- Leads the force of a hip joint forward over the thigh and down to a sliding cuff. One piece should fit both legs.
- Datum: the centre of a swivel, its axis taken as upright; the rod leaves it straight ahead.
- Swivel: reamed 5.0 bore. A wall stands behind it, 5 from the axis. A 2 mm spring pin crosses from above, 1.7 behind the axis. The rod goes in by hand.
- Lower end: 168 ahead and 188 below, running down and 12 degrees forward. It carries a 7 mm stop washer under an M3 × 6 screw.
- Cuff: guided in 5.3 and clamped on 5. It needs the lowest 99 straight.
- Loads: 2.6 N m at the swivel in every stride; now and then a 20 N snag, up to 310 away.
- Rain. 16,000 a year.

Bores at both ends call for 5 mm bar, so strength has to come from the steel. In use, 2,600 / 12.3 mm³ is 210 MPa. The snag gives up to 20 × 310 = 6,200 N mm, or about 500 MPa. Quenched and tempered 42CrMo4 carries both, but about twice that snag would leave a set.

A single bend of 78 degrees joins the two given directions. It lies in one plane, so the rod has no left or right. The radius of 70 mm is gentle on hard bar, and leaves 135 mm straight at the bottom where the cuff needs 99.

The upper end is ground to 4.95 as far as 6 mm ahead of the axis, so it slides into the swivel by hand. It stops 4.3 mm behind the axis, clear of the wall, with a 0.5 mm chamfer. The pin's hole lies behind the axis, where the bore already carries most of the bending, and is countersunk where the pin enters. The lower end is tapped M3, 7 deep.

Bare 42CrMo4 rusts in the rain, so the finished rod is painted, at most 0.05 mm thick: 5.1 over the paint still runs in the cuff's 5.3 guide. The ground end, the pin's hole and the thread are masked. The first two are greased at assembly; the thread stays free of grease, as a locking patch holds the stop screw in it.

The model, in OpenSCAD:

```openscad
// Rod.

$fn = 96;
eps = 0.01;

CROSS_PIN_D = 2;
// the rod's end is ground, and slides into the swivel by hand
ROD_PLAY = 0.05;
ROD_FIT_TO = 6;
ROD_LEAD = 0.5;
// behind the swivel's middle, where the rod carries under a third of its moment
ROD_PIN_X = -1.7;
ROD_PIN_MOUTH = 2.6;
// of quenched and tempered bar, stress-relieved after bending
ROD_D = 5;
ROD_BEND = 78;
ROD_R = 70;
ROD_OUT = 128;
ROD_DOWN = 192;
ROD_TAIL = 4.3;
ROD_TAP_D = 3;
ROD_TAP_L = 7;
ROD_DRILL_D = 2.5;
ROD_DRILL_L = 9;

BEND_STEPS = 78;

// A circle of points across the rod, at x and z, tilted down from the x axis.
function section(x, z, tilt, r) = [
    for (i = [0 : $fn - 1])
        let (a = 360 * i / $fn)
        [x + r * cos(a) * sin(tilt), r * sin(a), z + r * cos(a) * cos(tilt)]
];

// A solid skin over successive sections.
module skin(sections) {
    n = len(sections[0]);
    last = len(sections) - 1;
    polyhedron(
        points = [for (s = sections) each s],
        faces = [
            [for (i = [n - 1 : -1 : 0]) i],
            for (k = [0 : last - 1], i = [0 : n - 1])
                let (j = (i + 1) % n)
                [k * n + i, k * n + j, (k + 1) * n + j, (k + 1) * n + i],
            [for (i = [0 : n - 1]) last * n + i]
        ],
        convexity = 4
    );
}

module bar() {
    r = ROD_D / 2;
    ground = r - ROD_PLAY / 2;
    bend_x = ROD_OUT - ROD_R * tan(ROD_BEND / 2);
    skin([
        // chamfered and ground end
        section(-ROD_TAIL, 0, 0, r - ROD_LEAD),
        section(-ROD_TAIL + ROD_LEAD - ROD_PLAY / 2, 0, 0, ground),
        section(ROD_FIT_TO, 0, 0, ground),
        section(ROD_FIT_TO, 0, 0, r),
        // bend
        for (k = [0 : BEND_STEPS])
            let (t = ROD_BEND * k / BEND_STEPS)
            section(bend_x + ROD_R * sin(t), ROD_R * (cos(t) - 1), t, r),
        // lower end
        section(ROD_OUT + ROD_DOWN * cos(ROD_BEND), -ROD_DOWN * sin(ROD_BEND), ROD_BEND, r)
    ]);
}

module at_rod_end() {
    translate([ROD_OUT, 0, 0])
        rotate([0, ROD_BEND - 90, 0])
            translate([0, 0, -ROD_DOWN])
                children();
}

// Countersunk at the top, where the pin enters.
module rod_pin_hole(top) {
    bore = CROSS_PIN_D / 2;
    mouth = ROD_PIN_MOUTH / 2;
    translate([ROD_PIN_X, 0, 0])
        rotate_extrude()
            polygon([
                [0, -top - 1],
                [bore, -top - 1],
                [bore, top + bore - mouth],
                [mouth + 1, top + 1],
                [0, top + 1]
            ]);
}

difference() {
    bar();
    rod_pin_hole(ROD_D / 2);
    at_rod_end() {
        translate([0, 0, -eps])
            cylinder(d = ROD_TAP_D, h = ROD_TAP_L + eps);
        translate([0, 0, -eps])
            cylinder(d = ROD_DRILL_D, h = ROD_DRILL_L + eps);
    }
}
```
